Under each rotor of a spraying drone a nozzle hangs on a rod. Heights are from the rod's top, downward.

The top 55 mm is bonded into a 15.1 mm bore. The nozzle has a 15.1 mm socket that slides 15 mm over the lower end, at 190 mm. A barb inside it takes a 6 mm hose with a 6.6 mm ferrule. The hose comes in from the side at about 132 mm, on a slope, and runs down inside.

An M3 screw locks the nozzle at 181 mm. Seen from above and counted anticlockwise from the side where the hose enters, it sits at 15, 195 or 285 degrees, depending on the corner of the aircraft. One rod should serve all four corners.

A knock of 100 N can land 280 mm down, from any side. Pesticide and fertiliser wet the rod. 12,000 a year.

Tube is the obvious stock: the hose needs the inside, and both neighbours ask for 15 mm outside. A 1.5 mm wall leaves a 12 mm bore, so the ferrule passes easily.

The hose enters through a slot 8 mm wide and 34 mm long. The width gives the hose 1 mm on each side, and the length allows for its slope. This is the weakest section. The knock bends it with 100 N × 161 mm = 16 N m, about 160 MPa at the slot's edge. At the mouth of the upper bore it is 115 MPa. 6061-T6 yields at about 240 MPa, so it holds.

Two 3.1 mm holes cross at right angles at 181 mm. Their four openings include every position the screw needs, so one part number fits all corners. The tube is sawn, slotted on a mill, drilled in a jig, tumbled to take the edge off the slot, and anodised.

CAD program (build123d, mm):

```python
"""Drop rod."""

import math
from functools import cache
from build123d import *

X = Vector(1, 0, 0)
Z = Vector(0, 0, 1)
LEAD_IN = 0.5
CLOSE = {3: 3.1, 4: 4.1}
ARM_ANGLES = (45, 135, 225, 315)
ROD_D, ROD_WALL, ROD_L = 15, 1.5, 190
ROD_SLOT_Z, ROD_SLOT = -132, (34, 8)
SLOT_TURN = 210
NOZZLE_SCREW_Z = 9


def peg(point, way, d, length, draft=0, mode=Mode.ADD):
    """A cylinder from a point, which narrows by its draft."""
    plane, far = Plane(Vector(point), z_dir=Vector(way)), d / 2 - length * math.tan(math.radians(draft))
    return add(Solid.make_cone(d / 2, far, length, plane) if draft else Solid.make_cylinder(d / 2, length, plane), mode=mode)


def bore(point, way, d, length, draft=0):
    peg(point, way, d, length, draft, Mode.SUBTRACT)


def hole(at, along, d, depth, **finish):
    return dict(at=Vector(at), along=Vector(along), d=d, depth=depth, **finish)


def drilled(holes):
    for h in holes:
        bore(h["at"], h["along"], h.get("tap") or h.get("ream") or h["d"], h["depth"])
        if "countersink" in h:
            bore(h["at"], h["along"], h["countersink"], 2 * LEAD_IN, 45)


def radial(angle):
    return X.rotate(Axis.Z, angle)


def tube(d, wall, start, end, way, holes=()):
    with BuildPart() as length:
        peg(way * start, way, d, end - start)
        bore(way * start, way, d - 2 * wall, end - start)
        drilled(holes)
    return length.part


def across(point, way, d, through):
    """A hole through something round."""
    return hole(Vector(point) - way * through / 2, way, d, through)


ROD_HOLES = [across(Z * (NOZZLE_SCREW_Z - ROD_L), radial(-SLOT_TURN - a), CLOSE[3], ROD_D) for a in ARM_ANGLES[:2]]  # the nozzle's screw enters one of the four


@cache
def make_drop_rod():
    length = tube(ROD_D, ROD_WALL, -ROD_L, 0, Z, ROD_HOLES)
    with BuildPart() as rod:
        add(length)
        with BuildSketch(Plane.YZ):  # the hose comes in here
            with Locations((0, ROD_SLOT_Z)):
                SlotOverall(*ROD_SLOT, rotation=90)
        extrude(amount=-ROD_D, mode=Mode.SUBTRACT)
    return rod.part


result = make_drop_rod()
```
